The forearm of a bomb disposal robot is a rectangular aluminium tube that runs under the gripper. Its front end is open. This part closes it.

- Tube: 60 × 50 mm outside, 4 mm wall, corners rounded to 2 mm, cut square. Its rear end stays open, and at work its front end often points steeply down.
- Gripper's housing: welded flat on top of the tube, and runs 10 mm past its front end.
- Purpose: keep mud and stones out of the tube, and leave no open edge to catch on wires or cloth near a suspect object.
- Load: knocks only, when the gripper is pushed against things.
- It stays on for life; the tube is opened elsewhere for service.
- Nothing may stand out beyond the tube's sides.
- Rain and hosing down. 30 a year.

The end never has to open, so a plate welded to the tube is enough, and it needs no screws or seal. Aluminium 5052 welds to the tube and stands the weather unpainted if the coat chips.

The plate is 58 × 48 mm, 1 mm smaller than the tube on every side. That step gives the weld bead a corner to lie in, so it doesn't bulge past the tube's sides. With a 4 mm wall, the plate still overlaps the tube by 3 mm all round. Weld it on before the gripper's housing, which leaves only 1 mm above the plate's top edge, and keep the top bead flush so that the housing lies flat.

It is 3 mm thick. That is close to the tube's wall, so both edges heat evenly, and it is stiff enough over a 52 × 42 mm opening to take knocks. The corners have a 2 mm radius like the tube's. It is a plain laser blank with one hole, the drain.

With the gripper pointing down, rain and hose water run in at the tube's open rear end, and behind a closed plate they couldn't get out at the front. The tube is 458 mm long inside, so it could hold up to 52 × 42 × 458 mm, or 1 litre. The plate therefore has a 6 mm drain hole, midway across and with its centre 6 mm above the plate's lower edge, so that the hole's lowest point is level with the tube's floor. The 3 mm of plate below the hole lies on the tube's wall; keep the weld bead out of the hole. Stones over 6 mm stay out, and if mud blocks the hole, a piece of wire clears it from the front.

The model, in build123d:

```python
"""Forearm end. The origin lies on the wrist's tilt axis, with x forward along the tube, y left and z up; the plate's back lies on the tube's end at x = 670, and its middle at z = -77."""

from build123d import *

def both(half, middle=0):
    return (middle - half, middle + half)


TRAY_UNDER = -52
FOREARM = (60, 50, 4, 2)
FOREARM_S = (212, 670)
FOREARM_T = TRAY_UNDER - FOREARM[1] / 2
DRAIN_D = 6
DRAIN_Z = FOREARM_T - FOREARM[1] / 2 + FOREARM[2] + DRAIN_D / 2  # its lowest point is level with the tube's floor
WAYS = {"+X": (1, 0, 0), "-X": (-1, 0, 0), "+Y": (0, 1, 0), "-Y": (0, -1, 0), "+Z": (0, 0, 1), "-Z": (0, 0, -1)}


def plane(axis, level):
    return {"X": Plane.YZ.offset(level), "Y": Plane.XZ.offset(-level), "Z": Plane.XY.offset(level)}[axis]


def outline(corners):
    """A face through corners (u, v) or (u, v, radius)."""
    with BuildSketch(mode=Mode.PRIVATE) as sketch:
        spots = [c[:2] for c in corners]
        clockwise = sum(a[0] * b[1] - a[1] * b[0] for a, b in zip(spots, spots[1:] + spots[:1])) < 0
        Polygon(*(spots[::-1] if clockwise else spots), align=None)
        for u, v, radius in (c for c in corners if len(c) == 3 and c[2]):
            fillet(sketch.vertices().sort_by_distance((u, v, 0))[0], radius)
    return sketch.sketch


def prism(axis, span, shape, mode=Mode.ADD):
    """Extrudes a sketch, or a list of corners, over span."""
    face = outline(shape) if isinstance(shape, list) else shape
    extrude(plane(axis, min(span)) * face, amount=abs(span[1] - span[0]), dir=WAYS["+" + axis], mode=mode)


def slab(axis, span, us, vs, radius=0, mode=Mode.ADD):
    prism(axis, span, [(us[0], vs[0], radius), (us[1], vs[0], radius), (us[1], vs[1], radius), (us[0], vs[1], radius)], mode)


def holes(axis, span, d, spots):
    with BuildSketch(mode=Mode.PRIVATE) as sketch:
        with Locations(*spots):
            Circle(d / 2)
    prism(axis, span, sketch.sketch, Mode.SUBTRACT)


with BuildPart() as part:
    slab("X", (FOREARM_S[1], FOREARM_S[1] + 3), both(FOREARM[0] / 2 - 1), both(FOREARM[1] / 2 - 1, FOREARM_T), 2)
    holes("X", (FOREARM_S[1], FOREARM_S[1] + 3), DRAIN_D, [(0, DRAIN_Z)])

result = part.part
```
